In an oil-free vacuum pump the piston has no wrist pin, so this seal must also guide it in a hard-anodised sleeve of 60 mm bore, over a 14 mm stroke at 1,400 rpm, while the piston rocks by up to 5.5° to each side. It is clamped with about 3 kN between a flat seat below, 55.6 mm across with a 1 mm rounded edge beyond, and a retainer above, 58.8 mm across, whose 43.8 mm pilot passes through it; the piston rocks about a point 2 mm below the retainer's clamping face. The space above the piston falls to 95 kPa below the room air underneath, no lubricant is allowed, wear must not open a leak, and 40,000 are needed a year.

Sealing and guiding without oil calls for PTFE, here filled with carbon and graphite against wear. PTFE does not flow in an injection mould, so flat 0.8 mm washers are sliced from sintered tube on a lathe. The sleeve folds each one down when it is pushed over the piston.

The fold is the wear reserve: the lip keeps trying to spring flat and presses outward as it wears. Its edge flares to 60.6 mm for the 60 mm bore.

- The lip points down. During suction the room air below spreads it against the sleeve.
- Its edge lies 3.5 mm below the rocking centre, so 5.5° of tilt moves it 3.5 x sin 5.5° = 0.34 mm sideways. A lip 0.8 mm thick can follow that.
- The 44 mm hole centres on the pilot. The clamped ring has 907 mm², so 3 kN press it with 3.3 MPa, which limits creep.

The model, in CadQuery:

```python
"""Cup. A flat washer, folded down as the sleeve is pushed over it. Its lip springs outward and follows wear; it is drawn into the bore."""

import cadquery as cq

BORE = 60
CUP_T, CUP_BEND, CUP_LIP, CUP_HOLE, CUP_SPREAD = 0.8, 2, 3.5, 44, 0.3

r, flare = BORE / 2, BORE / 2 + CUP_SPREAD
inner_bend = CUP_BEND - CUP_T

result = (
    cq.Workplane("XZ")
    .moveTo(CUP_HOLE / 2, CUP_BEND)
    .lineTo(r - CUP_BEND, CUP_BEND)
    .tangentArcPoint((CUP_BEND, -CUP_BEND))
    .lineTo(r, -0.5)
    .lineTo(flare, -CUP_LIP)
    .lineTo(flare - CUP_T, -CUP_LIP)
    .lineTo(r - CUP_T, -0.5)
    .lineTo(r - CUP_T, 0)
    .tangentArcPoint((-inner_bend, inner_bend))
    .lineTo(CUP_HOLE / 2, inner_bend)
    .close()
    .revolve(360, (0, 0, 0), (0, 1, 0))
)
```
